Seal the joint where dirty air enters a removable dust box.

The fixed side is a flat ABS frame with its top at z 14.7. The box's flat underside comes to rest at z 16.75. Both have the same opening, 50 × 6 mm with 1.5 mm corners, centred on the datum axis. The frame's flat runs on 3.5 mm in front of the opening, and further at the ends and behind.

The box drops in from above every day and is held by two light finger latches, so the seal may push it up with 2.5 N at most. It must stay on the frame when the box is lifted out. Suction is under 400 Pa, and the latches let the height vary by a few tenths of a millimetre. Yearly need: 200,000.

The gap is 2.05 mm and varies a little, and the push must stay small. That calls for soft foam, thicker than the gap. At 3 mm it is squeezed by 0.95 mm, about a third, so it still seals if the box sits a few tenths high.

The ring is 3 mm wide all round, which fits the 3.5 mm of flat in front. Its area is about 357 mm². Soft polyether foam pushes back with about 5 kPa, so it lifts the box with 357 mm² × 0.005 N/mm² = 1.8 N.

The hole matches the 50 × 6 mm opening, so no edge stands in the air to catch hair. It is die-cut from self-adhesive sheet in one stroke, and the adhesive keeps it on the frame.

The part in OpenSCAD (millimetres):

```openscad
// Inlet gasket, drawn unsqueezed. Its underside is at z 0 here; it sits on the frame's top, at z 14.7 of the brief.

$fn = 96;

inlet = [50, 6];
inlet_r = 1.5;
foam = 3;
gasket_w = 3;

module inlet_outline(more = 0) {
    offset(r = inlet_r + more)
        square([inlet[0] - 2 * inlet_r, inlet[1] - 2 * inlet_r], center = true);
}

module inlet_gasket() {
    linear_extrude(foam)
        difference() {
            inlet_outline(gasket_w);
            inlet_outline();
        }
}

inlet_gasket();
```
